Specimens are clamped between two jaws, and each jaw is moved by a screw that the operator turns with the fingers. The screw must push its jaw in and also draw it back. Two are needed a year.

Measure from the floor of the blind hole in the jaw, where the screw's tip bears. The hole is 5 mm wide and 7 mm deep. An M3 set screw enters it from above, 3.6 mm from the floor, and ends 1.7 mm from the axis. The vice's wall has an M6 thread 8 mm long. Its inner face is 7 mm from the datum with the jaw open and 41 mm with the jaw closed, and at least 6 mm of thread must engage throughout.

The knob stays outside the wall, within a circle of 34 mm. The thrust is up to 600 N if the diamond catches the specimen.

One turned piece serves as tip, thread and knob. The tip is 4.6 mm across, with 0.2 mm of room all round in the jaw's hole. Upward the set screw leaves less: it ends 1.7 mm from the axis and the groove's radius is 1.6 mm, so an offset of up to 0.1 mm between thread and jaw doesn't bind.

A groove 3.2 mm wide and 3.2 mm across runs round the tip at 3.6 mm. The set screw stands in it with 0.2 mm of play and draws the jaw back, while pushing goes through the tip's end. The groove is the weakest section: 600 / 8.0 = 75 MPa.

The M6 thread runs from 8.7 to 47 mm. With the jaw open the wall spans 7 to 15 mm, so 6.3 mm engage; closed it spans 41 to 49 mm, and 6 mm engage. A 14 mm hub keeps the knob off the wall. The knob is 22 mm across and 9 mm thick. The alloy steel is blackened.

CAD program (build123d, mm):

```python
"""Thumb screw."""

from build123d import *

def pair(half, middle=0):
    return middle - half, middle + half


THUMB_D, THUMB_T, THUMB_HUB_D, THUMB_HUB_L, THUMB_L = 22, 9, 14, 3, 50
THUMB_TIP_D, THUMB_TIP_L, THUMB_GROOVE_D, THUMB_GROOVE_W, THUMB_GROOVE_AT, THUMB_RELIEF = 4.6, 8, 3.2, 3.2, 3.6, 3


def outline(corners, plane=Plane.XY):
    """A sketch through corners (x, y), or (x, y, radius) where they are rounded."""
    with BuildSketch(plane) as sketch:
        with BuildLine():
            Polyline(*[corner[:2] for corner in corners], close=True)
        make_face()
        for x, y, radius in (corner for corner in corners if len(corner) == 3):
            fillet(sketch.vertices().sort_by_distance((x, y, 0))[0], radius)
    return sketch.sketch


def turned(profile):
    """A body of revolution about z through (diameter, z)."""
    revolve(outline([(d / 2, z) for d, z in profile], Plane.XZ), Axis.Z)


groove, head = pair(THUMB_GROOVE_W / 2, THUMB_GROOVE_AT), THUMB_L + THUMB_HUB_L
with BuildPart() as screw:
    turned([(0, 0), (THUMB_TIP_D, 0), (THUMB_TIP_D, groove[0]), (THUMB_GROOVE_D, groove[0]), (THUMB_GROOVE_D, groove[1]),
            (THUMB_TIP_D, groove[1]), (THUMB_TIP_D, THUMB_TIP_L), (6, THUMB_TIP_L + 0.7), (6, THUMB_L - THUMB_RELIEF), (THUMB_TIP_D, THUMB_L - THUMB_RELIEF),
            (THUMB_TIP_D, THUMB_L), (THUMB_HUB_D, THUMB_L), (THUMB_HUB_D, head), (THUMB_D - 2, head), (THUMB_D, head + 1),
            (THUMB_D, head + THUMB_T - 1), (THUMB_D - 2, head + THUMB_T), (0, head + THUMB_T)])

result = screw.part
```
